We need a cover for the belt drive on the side of a robot's forearm. It keeps dust out (IP50) and takes knocks in a workshop.

Datum: the forearm's flat side face, with the wrist axis as origin and x toward the tool. The belt runs from a pulley there to a motor pulley at x −295.5. Eight M6 threads lie at (−372.5, 0), (−245, ±78), (−123, ±81), (0, ±84) and (84, 0).

The opening to be covered is 140 wide from 70 behind the motor pulley, where its corners have a radius of 48, to x −186. From there it is 104 wide and ends 52 beyond the wrist axis. Standing out of the face are a screw head at the motor pulley, 17.5 high, and a cable trough up to 42 wide and 22 high, from x −107 to 21.

Keep it low, since the lower arm passes close by. Make 200 a year.

Height matters most here. The trough stands 22 mm out of the face; I give it 3 mm of air and a 4 mm roof, which makes 29 mm in all.

The outline is a band round two circles, of 87 mm radius at the motor and 94 at the wrist, so it follows the belt. At the face the rim is about 14 mm wide. The opening's rear corners reach 79 mm from the motor's axis, under the rim, and still leave 7 mm of joint there.

I sand-cast it in A356. It is light at the end of the arm, and a pattern suits 200 a year better than a die. The shoulders slope inward toward the roof, which lets the pattern draw and sheds knocks.

A boss stays round each screw, 18 mm across at the joint. Inside the cover its side is about 21 mm high and would tear the sand if it were straight, so it has 1.5° of draft and widens to 19 mm toward the roof. The heads sit in counterbores 8 mm above the joint. After casting, only the joint face and the screw holes are machined.

The part in build123d (millimetres):

```python
"""Forearm cover. The origin lies on the forearm's own axis, 1220 behind the wrist axis; x looks toward the tool, y out of the side face, which is at y = 168."""

import math
from collections import namedtuple
from functools import cache
from build123d import *

FOREARM = 1220
CENTRE = (0, 0)
STOCK = 3  # left on a casting where it is machined
LEAD_IN = 1
PLAY = 0.04
COARSE = {3: 0.5, 4: 0.7, 5: 0.8, 6: 1, 8: 1.25, 10: 1.5, 12: 1.75, 16: 2, 20: 2.5}
TAP_DRILL = {3: 2.5, 4: 3.3, 5: 4.2, 6: 5, 8: 6.8, 10: 8.5, 12: 10.2, 16: 14, 20: 17.5}
CLEAR = {3: 3.4, 4: 4.5, 5: 5.5, 6: 6.6, 8: 9, 10: 11, 12: 13.5, 16: 17.5}
COUNTERBORE = {5: 10, 6: 11, 8: 15, 10: 18, 12: 20, 16: 26}
DRILL_POINT = 140
DOWEL_D, DOWEL_LENGTH = 8, 16  # for dowel slots, of which this cover has none
SLOT_WIDE, SLOT_FLOAT, SLOT_DEEP, SLOT_LEAD_IN = DOWEL_D + PLAY, 0.5, DOWEL_LENGTH / 2 + 1, 0.5


def polar(r, angle, about=CENTRE):
    return about[0] + r * math.cos(math.radians(angle)), about[1] + r * math.sin(math.radians(angle))


def corners_of(dx, dy, about=CENTRE):
    return [(about[0] + i * dx, about[1] + j * dy) for i, j in ((1, 1), (-1, 1), (-1, -1), (1, -1))]


BELT_PITCH = 8
BELT_LENGTH = 824
BELT_LINE = 0.686
SMALL_TEETH, LARGE_TEETH = 22, 36
SMALL_D, LARGE_D = (n * BELT_PITCH / math.pi - 2 * BELT_LINE for n in (SMALL_TEETH, LARGE_TEETH))
BELT_RUN = (BELT_LENGTH - (SMALL_TEETH + LARGE_TEETH) * BELT_PITCH / 2) / 2
BELT_CENTRES = round(BELT_RUN - (LARGE_D - SMALL_D) ** 2 / (8 * BELT_RUN), 1)
J5_MOTOR_AT = (FOREARM - BELT_CENTRES, 0)
SIDE_FACE = 168
COVER_REAR, COVER_R, COVER_HIGH, COVER_WALL, COVER_SEAT = J5_MOTOR_AT[0], (87, 94), 29, 4, 8
COVER_HOLES = [(x, side * z) for x, z in ((975, 78), (1097, 81), (FOREARM, 84)) for side in (-1, 1)] + [(FOREARM + 84, 0), (COVER_REAR - 77, 0)]
ADD = Mode.ADD
CUT = Mode.SUBTRACT


def spot(axis, at, level):
    return Vector({"X": (level, *at), "Y": (at[0], level, at[1]), "Z": (*at, level)}[axis[-1]])


def sign(way):
    return -1 if way[0] == "-" else 1


def toward(way):
    return spot(way, CENTRE, sign(way))


def band_round(circles):
    """The runs of a band laid anticlockwise round circles (x, y, r); it passes inside those with a negative r."""
    touches = []
    for a, b in zip(circles, [*circles[1:], circles[0]]):
        angle = math.degrees(math.atan2(b[1] - a[1], b[0] - a[0]) - math.acos((a[2] - b[2]) / math.dist(a[:2], b[:2])))
        touches.append((angle, polar(a[2], angle, a), polar(b[2], angle, b)))
    runs = []
    for c, (before, _, arrives), (after, leaves, reaches) in zip(circles, [touches[-1], *touches], touches):
        turn = (after - before) % 360 if c[2] > 0 else -((before - after) % 360)
        runs += [(arrives, polar(c[2], before + turn / 2, c), leaves), (leaves, reaches)]
    return runs


def cornered(corners):
    """The runs of a polygon whose corners (x, y, r) are rounded."""
    bends = []
    for before, corner, after in zip([corners[-1], *corners], corners, [*corners[1:], corners[0]]):
        p, r = Vector(corner[:2]), corner[2] if len(corner) > 2 else 0
        u, v = (Vector(before[:2]) - p).normalized(), (Vector(after[:2]) - p).normalized()
        half = math.radians(u.get_angle(v)) / 2
        points = (p + u * (r / math.tan(half)), p + (u + v).normalized() * (r / math.sin(half) - r), p + v * (r / math.tan(half))) if r else (p,)
        bends.append([(q.X, q.Y) for q in points])
    runs = []
    for bend, following in zip(bends, [*bends[1:], bends[0]]):
        runs += [tuple(bend)] * (len(bend) == 3) + [(bend[-1], following[0])] * (math.dist(bend[-1], following[0]) > 1e-6)
    return runs


def oblong(at, size, r=0):
    return cornered([(*p, r) for p in corners_of(size[0] / 2, size[1] / 2, at)])


def sketch_of(runs, place):
    return Face(Wire([(Edge.make_line if len(run) == 2 else Edge.make_three_point_arc)(*map(place, run)) for run in runs]))


def prism(axis, runs, start, end, edge=0):
    """An outline drawn out along an axis, the edge at its end rounded."""
    solid = Solid.extrude(sketch_of(runs, lambda p: spot(axis, p, start)), spot(axis, CENTRE, end - start))
    return solid.fillet(edge, [e for e in solid.edges() if abs(e.center().dot(toward(axis)) - end) < 1e-4]) if edge else solid


def lathed(axis, at, profile):
    """A profile of corners (radius, level, rounding) turned about an axis."""
    return Solid.revolve(sketch_of(cornered(profile), lambda p: spot(axis, polar(p[0], 7, at), p[1])), 360, Axis(spot(axis, at, 0), toward(axis[-1])))


def pad(axis, runs, start, end, edge=0, mode=ADD):
    add(prism(axis, runs, start, end, edge), mode=mode)


def spin(axis, at, profile, mode=ADD):
    add(lathed(axis, at, profile), mode=mode)


def boss(axis, at, d, start, end, edge=0, mode=ADD):
    spin(axis, at, [(0, start), (d / 2, start), (d / 2, end, edge), (0, end)], mode)


Face_ = namedtuple("Face_", "name way at d inner floor")  # a round face, open at its rim
Seat = namedtuple("Seat", "name way at d inner top floor fit", defaults=(True,))  # a bore with its shoulder; one that fits has a lead-in
Land = namedtuple("Land", "name way at size floor")  # an oblong face, open at its rim
Pocket = namedtuple("Pocket", "name way at size r top floor")
Back = namedtuple("Back", "name way at d inner floor wide")  # the far side of a flange, reached round its rim by a disc cutter
Slot = namedtuple("Slot", "name way at dowel top")  # for a dowel, whose place is given from the axis "at"
Holes = namedtuple("Holes", "name way places kind d top floor")  # kind: drill, flat, ream, hone, tap (blind), tap through


def drill_tip(d, point=DRILL_POINT):
    return d / 2 / math.tan(math.radians(point / 2))


def drilled_size(holes):
    """The drill, and how much deeper than the floor its full diameter goes."""
    if holes.kind.startswith("tap"):
        return TAP_DRILL[holes.d], 3 * COARSE[holes.d]
    return (round(holes.d, 1) - (0.2 if holes.d < 13 else 0.5), 2) if holes.kind == "ream" else (holes.d, 0)


def slot_outline(slot, inset=0):
    r, angle = math.hypot(*slot.dowel), math.degrees(math.atan2(*slot.dowel[::-1]))
    return band_round([(*polar(r + end, angle, slot.at), SLOT_WIDE / 2 - inset) for end in (-SLOT_FLOAT, SLOT_FLOAT)])


def machine(features):
    """Takes the machined features off the piece that is being built."""
    for f in features:
        s = sign(f.way)
        if isinstance(f, Face_):
            boss(f.way[1], f.at, f.d, f.floor, f.floor + s * (STOCK + 0.5), mode=CUT)
        elif isinstance(f, Land):
            pad(f.way[1], oblong(f.at, f.size), f.floor, f.floor + s * (STOCK + 0.5), mode=CUT)
        elif isinstance(f, Pocket):
            pad(f.way[1], oblong(f.at, f.size, f.r), f.floor, f.top + s, mode=CUT)
        elif isinstance(f, Slot):
            pad(f.way[1], slot_outline(f), f.top - s * SLOT_DEEP, f.top + s, mode=CUT)
            mouth = prism(f.way[1], slot_outline(f, -2 * SLOT_LEAD_IN), f.top + s, f.top - 2 * s * SLOT_LEAD_IN)
            add(mouth.chamfer(3 * SLOT_LEAD_IN, None, mouth.faces().sort_by(Axis((0, 0, 0), toward(f.way)))[0].edges()), mode=CUT)
        elif isinstance(f, Back):
            spin(f.way[1], f.at, [(f.inner / 2, f.floor), (f.d / 2, f.floor), (f.d / 2, f.floor - s * f.wide), (f.inner / 2, f.floor - s * f.wide)], CUT)
        elif isinstance(f, Seat):
            r, c = f.d / 2, LEAD_IN * f.fit
            mouth = [(r, f.top - s * c), (r + c + 0.5, f.top + s * 0.5)] if c else [(r, f.top + s * 0.5)]
            spin(f.way[1], f.at, [(0, f.floor), (r, f.floor), *mouth, (0, f.top + s * 0.5)], CUT)
        else:
            (drill, deeper), r, mouth = drilled_size(f), f.d / 2, f.top + s * 0.5
            profile = [(0, mouth), (r, mouth), (r, f.floor), *[(drill / 2, f.floor), (drill / 2, f.floor - s * deeper)] * bool(deeper)]
            tip = drill_tip(drill) * (f.kind not in ("flat", "hone"))
            add([lathed(f.way[1], at, [*profile, (0, f.floor - s * (deeper + tip))]) for at in f.places], mode=CUT)


def cover_outline(inset):
    return band_round([(COVER_REAR, 0, COVER_R[0] - inset), (FOREARM, 0, COVER_R[1] - inset)])


def cover_dome(rows):
    """A solid through the cover's outline, set in by so much at each level."""
    return Solid.make_loft([sketch_of(cover_outline(inset), lambda p: spot("Y", p, SIDE_FACE + high)).outer_wire() for inset, high in rows], ruled=True)


COVER_OUTSIDE = ((0, -STOCK), (0.5, 9), (3, 15), (9, 23), (16, 27), (26, COVER_HIGH))
COVER_INSIDE = ((14, -STOCK - 1), (15, 16), (20, 22), (28, COVER_HIGH - COVER_WALL))
BOSS_DRAFT = 1.5  # degrees, so that the bosses inside leave the sand
BOSS_SIDE = [(9 + (level - SIDE_FACE) * math.tan(math.radians(BOSS_DRAFT)), level) for level in (0, 300)]  # radius, level: 18 across at the joint, wider toward the roof


@cache
def cover_casting():
    with BuildPart() as cover:
        add(cover_dome(COVER_OUTSIDE))
        add(cover_dome(COVER_INSIDE) - [lathed("Y", at, [(0, 0), *BOSS_SIDE, (0, 300)]) for at in COVER_HOLES], mode=CUT)  # a boss stays round each screw
    return cover.part


COVER_CUTS = [
    Land("Joint face", "-Y", ((COVER_REAR + FOREARM) / 2 + 5, 0), (BELT_CENTRES + 190, 196), SIDE_FACE),
    Holes("Screw seats", "+Y", COVER_HOLES, "flat", COUNTERBORE[6], SIDE_FACE + COVER_HIGH, SIDE_FACE + COVER_SEAT),
    Holes("Screw holes", "+Y", COVER_HOLES, "drill", CLEAR[6], SIDE_FACE + COVER_SEAT, SIDE_FACE - 0.5),
]

with BuildPart() as cover:
    add(cover_casting())
    machine(COVER_CUTS)

result = cover.part
```
